- Fixed on a sliding rod in a tensile tester, it opens one of two limit switches when the rod is pushed up or down.
- Datum: rod axis at the cam's middle; z up.
- Rod: 8 mm, hardened. It moves 14 mm each way; a switch should open after about 4 mm and stay open to the end.
- Switches: one on each side, front and rear, with their mounting holes in a line 23.3 mm from the axis. Each roller, 4.8 mm across, waits near z 11 or -11. A switch opens at the latest when its roller's tip is pressed to 13.7 mm from that line.
- Springs: 11.5 mm outside, one pressing on each end of the cam; together they give up to 37 N, when the rod is fully down.
- Surrounding slot: 24 mm wide.
- Dry space under the bed; 300 a year.

The rod can turn in its guides, so the cam is round and still works when it has turned a little. It is turned from free-cutting steel, tapped across for one M4 set screw and zinc plated.

- **Diameter:** 20 mm presses a roller's tip to 23.3 - 10 = 13.3 mm from the switch's holes, 0.4 mm past its latest opening point. The cam clears the slot by 2 mm on each side.
- **Ramps:** 4 mm at 45° on both ends. At rest the rollers lie just off them, so a short movement lifts one roller and leaves the other free.
- **Land:** 12 mm long. With the rod at its full 14 mm the land spans z 8 to 20, and the pressed roller, at about z 12, is still on it. The switch can't close again.
- **Ends:** the ramps leave flats 12 mm across, enough to seat the 11.5 mm springs.
- **Set screw:** on the left side, a quarter turn from both rollers. The wall of nearly 6 mm hides a 5 mm screw.

CAD program (build123d, mm):

```python
"""Limit cam."""

from build123d import *

COLLAR_BORE = 8.1
CAM_D = 20
CAM_LAND = 12
CAM_H = 20
HIGH = (Align.CENTER, Align.CENTER, Align.MAX)
LEFT = (-1, 0, 0)


def facing(way, points, across=None):
    """Places at the points whose z looks the given way, out of the face that is drilled or screwed."""
    return [Plane(origin=p, x_dir=across, z_dir=way).location for p in points]


def drill(places, diameter, depth):
    with Locations(*places):
        Cylinder(diameter / 2, depth, align=HIGH, mode=Mode.SUBTRACT)


def end_rims(part):
    """The largest circle at each end of a round piece."""
    rims = part.edges().filter_by(GeomType.CIRCLE).group_by(Axis.Z)
    return [rims[0].sort_by(SortBy.RADIUS)[-1], rims[-1].sort_by(SortBy.RADIUS)[-1]]


ramp = (CAM_H - CAM_LAND) / 2
with BuildPart() as cam:
    Cylinder(CAM_D / 2, CAM_H)
    chamfer(end_rims(cam), ramp)
    Cylinder(COLLAR_BORE / 2, CAM_H, mode=Mode.SUBTRACT)
    drill(facing(LEFT, [(-CAM_D / 2, 0, 0)]), 4, CAM_D / 2)

result = cam.part
```
